- One is needed a year, for a spool that winds four flat steel booms into one coil.
- Job: carry the lower edges of the coil and turn with the hub.
- Datum: the hub's lower end face, on the spool's axis.
- Hub: 50 mm diameter. Below its end a 12.5 mm collar runs on down. The end face has four M2.5 threads, 6 mm deep, at 11 mm radius.
- Coil: 82 mm diameter when full. The booms' lower edges run 0.5 mm above the datum.
- Below: a fixed plate, 3.0 mm under the datum.
- Above, outside the coil: swinging arms, 0.9 mm over the datum.
- Around: fixed rollers, whose nearest surfaces are 44 mm from the axis.
- Load: the 0.7 kg coil at 30 g, about 206 N along the axis. Steel edges slide on the face as the coil winds.

A disc 83 mm across supports the full 82 mm coil and stays 2.5 mm clear of the rollers. It is milled from 6061 and left bare. How far the steel edges wear it is to be tested.

The rim is 2.5 mm thick. Inside a 31 mm radius the top is cut 0.5 mm lower, so the hub's end seats on 2 mm of metal while the rim's land meets the booms at their height. That leaves 1 mm to the plate below and 0.4 mm to the arms above.

The 12.6 mm bore centres the disc on the collar. The four screws are countersunk from below, so no head stands in the 1 mm gap.

The weakest place is the screw circle. With the load at 36 mm radius and the countersinks taken off the circle, 206 × 25 / 46 = 112 N mm per mm. On 2 mm that is 6 × 112 / 4 = 168 MPa, against a yield of about 275.

The model, in FreeCAD:

```python
"""Coil flange. Z = 0 is its underside; the hub's end face, the brief's datum, lies at Z = 2.

FLANGE_Z and BOOM_Z are heights in the whole machine; only their difference counts here.
"""

import FreeCAD as App
import Part
from FreeCAD import Vector

FLANGE_R = 41.5
FLANGE_Z = 59.5
FLANGE_T, FLANGE_BORE, FLANGE_RELIEF_R, FLANGE_SCREW_R = 2, 12.6, 31, 11  # the coil lies on a land outside the relief
BOOM_Z = 62
CLEAR = {1.6: 1.8, 2: 2.2, 2.5: 2.7, 3: 3.4}
SUNK = 0.05  # a countersunk head lies so far under the face
UP = Vector(0, 0, 1)


def turned(k, point):
    """A point or direction after k quarter turns about Z."""
    return App.Rotation(UP, 90 * k).multVec(point)


def countersunk(size, depth, at):
    """The cutter of a countersunk hole that goes up from its mouth at this point."""
    mouth = 2.24 * size + 2 * SUNK  # ISO 10642
    head = (mouth - CLEAR[size]) / 2
    cone = Part.makeCone(mouth / 2, CLEAR[size] / 2, head, at)
    shank = Part.makeCylinder(CLEAR[size] / 2, depth - head, at + UP * head)
    return cone.fuse(shank)


def make_coil_flange():
    flange = Part.makeCylinder(FLANGE_R, BOOM_Z - FLANGE_Z)
    flange = flange.cut(Part.makeCylinder(FLANGE_RELIEF_R, FLANGE_T, Vector(0, 0, FLANGE_T)))
    flange = flange.cut(Part.makeCylinder(FLANGE_BORE / 2, FLANGE_T))
    for k in range(4):
        flange = flange.cut(countersunk(2.5, FLANGE_T, turned(k, Vector(FLANGE_SCREW_R, 0, 0))))
    return flange.removeSplitter()


result = make_coil_flange()
Part.show(result)
```
